An oil-filled shock absorber on a racing truck needs its lower end closed round the moving shaft. Depths are in mm below the shock's top pivot.

- Body: 14 mm outside, shoulder at 66.3
- Below it a nose with an M10 × 0.75 thread down to 70, then plain at 8.8 mm diameter, end face at 71.3
- Two O-rings lie in a 5.6 mm bore, open at that end face, and must be kept in
- Shaft: 3 mm, guided by the body, slides through
- A rubber bumper 9 mm across rides on the shaft, its upper face at 84.8 at ride height; at least 11.5 mm of stroke must remain before it touches
- Bumper load up to 188 N
- Must come off for new seals
- 40 a year

The stroke limit puts the cap's outer face no lower than 73.3. I end it at 72.6, which leaves 12.2 mm of stroke and a floor 1.3 mm thick over the O-rings. The cap is 5 mm deep inside and the nose 5 mm long, so the floor meets the nose's end face as the rim meets the body's shoulder. Whichever lands first, the bumper's load goes into the body and not through the thread.

It is turned from 6061-T6, bored and threaded first and then faced. The thread stops at 70.1, with 1.2 mm of plain bore below it for the nose's unthreaded end.

The shaft hole is 3.3 mm. Its 0.15 mm gap all round keeps the cap off the shaft while still backing the seals. Outside, a 14 mm band matches the body, then the cap steps to 13 mm. After a 1 mm chamfer the end face is 11 mm across, enough for the whole bumper to land on.

CAD program (CadQuery, mm):

```python
"""Seal cap. z is the depth below the shock's top pivot, so the model stands upside down."""

import cadquery as cq

FINE = 0.75
SHOCK_D = 14
BODY_END = 66.3
NOSE_END = 71.3
SEAL_CAP_END = 72.6
SEAL_CAP_BAND, SEAL_CAP_D = 69, 13
NOSE_THREAD = 10
RUN_OUT = 1.2
SEAL_CAP_BORE = 3.3

cap = (
    cq.Workplane("XZ")
    .polyline([
        (NOSE_THREAD / 2, BODY_END),
        (SHOCK_D / 2 - 0.3, BODY_END),
        (SHOCK_D / 2, BODY_END + 0.3),
        (SHOCK_D / 2, SEAL_CAP_BAND),
        (SEAL_CAP_D / 2, SEAL_CAP_BAND),
        (SEAL_CAP_D / 2, SEAL_CAP_END - 1),
        (SEAL_CAP_D / 2 - 1, SEAL_CAP_END),
        (SEAL_CAP_BORE / 2, SEAL_CAP_END),
        (SEAL_CAP_BORE / 2, NOSE_END),
        ((NOSE_THREAD - FINE) / 2, NOSE_END),
        ((NOSE_THREAD - FINE) / 2, NOSE_END - RUN_OUT),
        (NOSE_THREAD / 2, NOSE_END - RUN_OUT),
    ])
    .close()
    .revolve(360, (0, 0, 0), (0, 1, 0))
)

result = cap
```
